- This pulley drives the hollow input of a robot's waist reducer by a toothed belt. Cables run up through its middle in a tube.
- Datum: the middle of the belt's width, z up along the waist axis.
- Belt: HTD 5M, 15 mm wide. The motor's pulley has 26 teeth and two flanges. This one must have 32.
- Reducer input: a 42 mm spigot whose end face lies at z = 4.5, with six M3 threads 5.6 mm deep on a 35.5 mm circle. Its bore is 29 mm.
- The reducer's fixed case begins at z = 10.5. The motor's plate lies below z = -12, and its edge stays at least 22 mm from the waist axis.
- The cable tube, 27.5 mm across, passes right through and turns at another speed.
- Up to 2.5 N m and 4,900 rpm, reversing.
- The belt is slid on sideways during assembly.
- Yearly need: 400.

The large bore leaves no room for a keyed shaft, so the pulley bolts to the end of the reducer's input. It is turned from 6061 bar, which keeps the spinning mass low, and the 32 grooves are then milled.

It is 18 mm long, 1.5 mm more than the belt on each side. It has no flanges, so the belt slides on from the side, and the motor's pulley guides it.

A 42 mm seat, 4.5 mm deep, centres it on the spigot. Between seat and groove roots 1.7 mm of metal remains, and 1.2 mm at the seat's chamfered mouth. Six 3.4 mm holes take long M3 screws from below. At 2.5 kN each, friction holds 6 × 2.5 kN × 0.15 × 17.75 mm = 40 N m, far above 2.5. The 29 mm bore continues the reducer's and leaves 0.75 mm round the cable tube. The upper face stays 1.5 mm off the fixed case. Below, the screws' 3 mm heads end at z = -12, level with the top of the motor's plate, but they reach only 17.75 + 2.75 = 20.5 mm from the axis and so pass its edge by 1.5 mm.

The part in CadQuery (millimetres):

```python
"""J1 hollow pulley."""

import math
import cadquery as cq

LEAD_IN = 0.5
CLEAR = {3: 3.4, 4: 4.5, 5: 5.5, 6: 6.6}


def polar(r, angle, at=(0, 0)):
    return at[0] + r * math.cos(math.radians(angle)), at[1] + r * math.sin(math.radians(angle))


# strain wave reducer, sealed hollow unit 25, 80 to 1, 63 N m, bore 29
R1 = dict(flange=9, bore=29, end=42.5, hub=42, hub_pcd=35.5)
HTD5 = dict(pitch=5, land=0.572, depth=2.2, groove=3.3, tip=0.6)
B1 = dict(form=HTD5, width=15, driven=32)


def pitch_radius(form, teeth):
    return teeth * form["pitch"] / (2 * math.pi)


PULLEY_OVER = 1.5
DRUM_TOP = 166
DECK_T = 10
DECK_TOP = DRUM_TOP + DECK_T
J1_BELT = 138
hub_face = DECK_TOP + R1["flange"] - R1["end"] - J1_BELT  # the input shaft's end, from the belt's middle


def groove_circle(form, teeth):
    """The radius on which the centres of a pulley's round grooves lie."""
    return pitch_radius(form, teeth) - form["land"] - form["depth"] + form["groove"] / 2


def pulley_outline(plane, form, teeth):
    """HTD: each round groove flares into the rounded tips beside it."""
    rim, centre, r, step = pitch_radius(form, teeth) - form["land"], groove_circle(form, teeth), form["groove"] / 2, 360 / teeth

    # The centre of the tip's arc, which touches the rim and the groove
    da, db = rim - form["tip"], r + form["tip"]
    along = (da**2 - db**2 + centre**2) / (2 * centre)
    tip = (along, math.sqrt(da**2 - along**2))

    flank_angle = math.degrees(math.atan2(-tip[1], centre - tip[0]))
    crest_angle = math.degrees(math.atan2(tip[1], tip[0]))
    flank = polar(form["tip"], flank_angle, tip)
    middle = polar(form["tip"], (flank_angle + crest_angle) / 2, tip)

    def turned(point, k, side=1):
        angle = math.degrees(math.atan2(point[1], point[0]))
        return polar(math.hypot(*point), side * angle + k * step)

    outline = plane.moveTo(*polar(rim, -crest_angle))
    for k in range(teeth):
        outline = (
            outline
            .threePointArc(turned(middle, k, -1), turned(flank, k, -1))
            .threePointArc(polar(centre - r, k * step), turned(flank, k))
            .threePointArc(turned(middle, k), polar(rim, k * step + crest_angle))
            .threePointArc(polar(rim, (k + 0.5) * step), polar(rim, (k + 1) * step - crest_angle))
        )
    return outline.close()


belt = B1
reducer = R1

top = belt["width"] / 2 + PULLEY_OVER
bore_r, hub_r = reducer["bore"] / 2, reducer["hub"] / 2

pulley = pulley_outline(cq.Workplane("XY").workplane(offset=-top), belt["form"], belt["driven"]).extrude(2 * top)

# The bore and the hub's seat with its lead-in
bore = (
    cq.Workplane("XZ")
    .polyline([
        (0, -top),
        (bore_r, -top),
        (bore_r, hub_face),
        (hub_r, hub_face),
        (hub_r, top - LEAD_IN),
        (hub_r + LEAD_IN, top),
        (0, top),
    ])
    .close()
    .revolve(360, (0, 0), (0, 1))
)

screws = (
    cq.Workplane("XY")
    .workplane(offset=-top)
    .polarArray(reducer["hub_pcd"] / 2, 0, 360, 6)
    .circle(CLEAR[3] / 2)
    .extrude(top + hub_face)
)

result = pulley.cut(bore).cut(screws)
```
